Two suction cups lower a glass coverslip onto a slide wet with mountant. If the glass lands flat, it traps air. Please design the piece between the cups that makes the middle of the glass touch first and then presses it down.

It is bonded under a flat holder, 20 mm wide in x; take that face as z = 0 and the midpoint between the cups as the origin. The cups sit at y = ±12.5. Their hexagonal fittings are 8 mm across flats, and their lips end at z = −8.5. The coverslip is 24 wide in x, 40 to 60 long in y and 0.15 thick; its front end lies at y = −23, whatever its length. At the bottom of the stroke, the lips' free plane lies 0.3 mm below the upper face of the glass.

It works in xylene vapour, on 400 slides an hour. 200 a year.

The middle touches first if the pad bends the glass slightly downwards there. Its lower face is therefore an arc with its crown at z = −8.6, 0.1 mm beyond the cups' lips, and its ends 0.5 mm higher. The cups' lips flatten as they suck, and draw the glass against the crown, over which it bows by about 0.3 mm. It doesn't follow the arc, whose ends stay clear of it: at the arc's radius of 42.5 mm, the glass would carry 70,000 × 0.15 / (2 × 42.5) ≈ 120 MPa and could crack.

The middle of the glass lies at y = −3 for the shortest coverslip and at y = 7 for the longest, so the first touch is up to 7 mm off it. Both ends still stand higher than the crown, and the air can leave both ways.

At the bottom of the stroke the crown is squeezed by 0.1 + 0.3 = 0.4 mm, about 5% of its height. That takes something soft, so that the glass is pressed and not cracked. Closed-cell FKM sponge yields, stands xylene and doesn't soak up mountant.

The pad is 13 mm long. That leaves about 1.4 mm to the corners of the cups' fittings, so the cups can be changed with the pad in place. It is 10 mm wide, half the holder.

The curve lies in one plane only, so the profile is cut straight from 10 mm sheet: the sheet's thickness becomes the pad's width, and the arc needs no mould.

The model, in FreeCAD:

```python
"""Laying pad."""

import FreeCAD as App
import Part
from FreeCAD import Vector

CUP_PITCH = 25
CUP_L = 8.5
PAD_W = 10
PAD_PROUD = 0.1


def make_laying_pad():
    """Closed-cell FKM sponge. Its crown stands proud of the cups, which bow the coverslip over it by 0.3: the middle touches the mountant first, and is pressed down with 1.4 N."""
    half, crown = CUP_PITCH / 2 - 6, CUP_L + PAD_PROUD
    x = -PAD_W / 2
    start = Vector(x, -half, 0.5 - crown)
    end = Vector(x, half, 0.5 - crown)
    face = Part.Arc(start, Vector(x, 0, -crown), end).toShape()
    sides = Part.makePolygon([end, Vector(x, half, 0), Vector(x, -half, 0), start])
    profile = Part.Face(Part.Wire([face] + sides.Edges))
    return profile.extrude(Vector(PAD_W, 0, 0))


result = make_laying_pad()
Part.show(result)
```
